A plug-in monitoring module, 47 wide and 40 high, slides into a power shelf on the right of this wall, its side 2 mm from the wall's centre plane, and stops 321 mm behind the shelf's front edge. Taking y from that edge and z from the shelf's underside, the floor's top is at z 1.2, the module's underside at 2.3 and the lid's underside at 45, with ribs down to 43; M3 lid screws come down 6.5 mm to the right at y 27, 111, 211 and 311. The module's catch has two 0.6 mm cheeks at z 10.6 and 28, from y 13 to 24, standing 3 mm out of its side. On the left, a spring latch moving toward the wall must be stopped 10.5 mm from the centre plane at y 18, z 22, where it can press with 47 N; its hollow there is 13 mm high. Yearly need: 10,000.

Two latches meet this wall at nearly the same height, one from each side, and that sets its front end. One large window for the module's catch would leave no metal for the other latch's stop. I cut two slots instead, 14 x 2.6, one for each cheek. Between them a tongue 5 mm wide is lanced out to the left, 10.45 mm long. The 47 N runs along it: 47 / (5 x 1) = 9.4 MPa. At its root the load meets the web square and bends it, and that counts for more. Taken as a cantilever from the slots' front ends, 6 mm away, the 14.8 mm of web between the slots sees 47 x 6 / (14.8 x 1² / 6) = 114 MPa. Soft galvanised steel yields at 140 MPa or more, so it holds, but without much to spare.

The material is 1 mm galvanised steel, stamped in a progressive die. Two embossed guides, 120 mm long and 1.2 high, leave the module 0.3 mm at this side. Four feet are spot-welded to the floor, with two tenons to set the position. Four top tabs have drawn M3 collars, so the lid's screws need no loose nuts.

CAD program (CadQuery, mm):

```python
"""Monitor wall."""

import cadquery as cq

WIDTH = 537
HEIGHT = 46
T, TRAY_T = 1, 1.2  # sheet; bends have an inside radius of one thickness, unless another is named
INSIDE = WIDTH / 2 - TRAY_T
WALL_TOP = HEIGHT - T
SIDES = (-1, 1)
ROWS = [11 + 100 * i for i in range(7)]  # the lid's screws
RIBS = [y + 50 for y in ROWS[:-1]]
FLOOR_RIB = 1.1
COLLAR_H = 1  # drawn and tapped M3, for the lid's screws
UNIT_W, UNIT_H, UNIT_L = 73.5, 40, 520  # Open Rack V3 rectifier
UNIT_Z = TRAY_T + FLOOR_RIB
MID, PITCH, PLAY = UNIT_Z + UNIT_H / 2, 77.5, 0.3
BAYS = [-166.5 + PITCH * i for i in range(6)]
DIVIDERS = [BAYS[0] + PITCH * (i - 0.5) for i in range(7)]
WEB_Y, WEB_Z, TAIL_Z = 3, (3.5, 42.7), 33
TAB_W, TAB_L, COLLAR_X = 10, 11.5, 6.5
FEET = [24, *[y + 32 for y in RIBS[:-1]]]  # this wall uses the second to the fourth, clear of its top tabs for the weld gun
TENON_L, TENON_Y = 8, (ROWS[0], UNIT_L - 10)  # set the walls in slots of the floor
GUIDE_W = 5
GUIDE_H = (PITCH - UNIT_W - T) / 2 - PLAY
GUIDES = [(-1, MID + 9), (1, MID - 9)]  # (side, height)
LEAF_T = 0.6
LEAF_W = 12
LEAF_R = 2.4
CATCH_Y = (13, 15, 24)
CATCH_W = LEAF_W + 2 * (LEAF_R + LEAF_T)
SEAT_Y, SEAT_W = (CATCH_Y[0] - 1, CATCH_Y[2] + 2), CATCH_W + 2
RACK_T = 1.2
RACK_Z = 22
BUMP_H = 5.7
RACK_TRAVEL, PROP_Y, PROP_W = 5.1, 18, 5  # a prop, lanced from this wall, stops the spring latch's crest 0.6 inside the shelf's side
PROP_TIP = INSIDE + BUMP_H - RACK_T - RACK_TRAVEL
MON_W, MON_L, MON_LATCH = 47, 324, 17
MON_WALL = DIVIDERS[0] - MON_W - (PITCH - UNIT_W)
MON_GUIDE_Y, MON_GUIDE_L = (105, 245), 120
MON_ROWS, MON_STOP = [27, *ROWS[1:4]], MON_L - 3
MON_FEET, MON_TENON_Y = [MON_ROWS[0] + 15, *FEET[1:4]], (TENON_Y[0], MON_STOP - 10)
MON_SEAT_W = 2.6  # a slot for each cheek of its catch


def about(middle, size):
    return middle - size / 2, middle + size / 2


def block(x, y, z):
    """A box between three pairs of limits."""
    size = [abs(b - a) for a, b in (x, y, z)]
    return cq.Workplane(origin=tuple(sum(pair) / 2 for pair in (x, y, z))).box(*size)


def tab(y, z):
    """A tab bent from the web at one height, with a tail that laps the web."""
    s = 1 if z > TAIL_Z else -1
    bend = 1.5 * T  # radius of the sheet's middle
    return (
        cq.Workplane("XZ", origin=(0, y, 0))
        .moveTo(-T / 2, TAIL_Z)
        .lineTo(-T / 2, z - s * bend)
        .tangentArcPoint((bend, z + s * T / 2), relative=False)
        .lineTo(TAB_L, z + s * T / 2)
        .lineTo(TAB_L, z - s * T / 2)
        .lineTo(bend, z - s * T / 2)
        .tangentArcPoint((T / 2, z - s * bend), relative=False)
        .lineTo(T / 2, TAIL_Z)
        .close()
        .extrude(TAB_W / 2, both=True)
    )


# The web of the wall, with its tabs and its tenons
web = about(0, T)
wall = block(web, (WEB_Y, MON_STOP), WEB_Z)
for rows, z in ((MON_ROWS, WALL_TOP - T / 2), (MON_FEET, TRAY_T + T / 2)):
    for y in rows:
        wall = wall.union(tab(y, z))
for y in MON_TENON_Y:
    wall = wall.union(block(web, about(y, TENON_L), (0.2, WEB_Z[0])))

for s in SIDES:
    seat_z = UNIT_Z + MON_LATCH + s * (SEAT_W - MON_SEAT_W) / 2
    wall = wall.cut(block(web, SEAT_Y, about(seat_z, MON_SEAT_W)))

# The tongue stands in the hollow of the spring latch on the left, and stops it
reach = PROP_TIP + MON_WALL
wall = wall.cut(block(web, (PROP_Y, PROP_Y + reach), about(RACK_Z, PROP_W)))
wall = wall.union(block((-reach, 0), about(PROP_Y, T), about(RACK_Z, PROP_W)))

# Embossed guides: round-ended tops on walls of 45 degrees
guides = (
    cq.Workplane("YZ", origin=(T / 2, 0, 0))
    .pushPoints([(y, GUIDES[1][1]) for y in MON_GUIDE_Y])
    .slot2D(MON_GUIDE_L + 2 * GUIDE_H, GUIDE_W + 2 * GUIDE_H)
    .extrude(GUIDE_H, taper=45)
)
wall = wall.union(guides).cut(guides.translate((-T, 0, 0)))

# Collars under the top tabs
screws = cq.Workplane(origin=(0, 0, WALL_TOP - T)).pushPoints([(COLLAR_X, y) for y in MON_ROWS])
wall = wall.union(screws.circle((3 + T) / 2).extrude(-COLLAR_H))
wall = wall.cut(screws.circle(3 / 2).extrude(T + 0.1, both=True))

result = wall
```
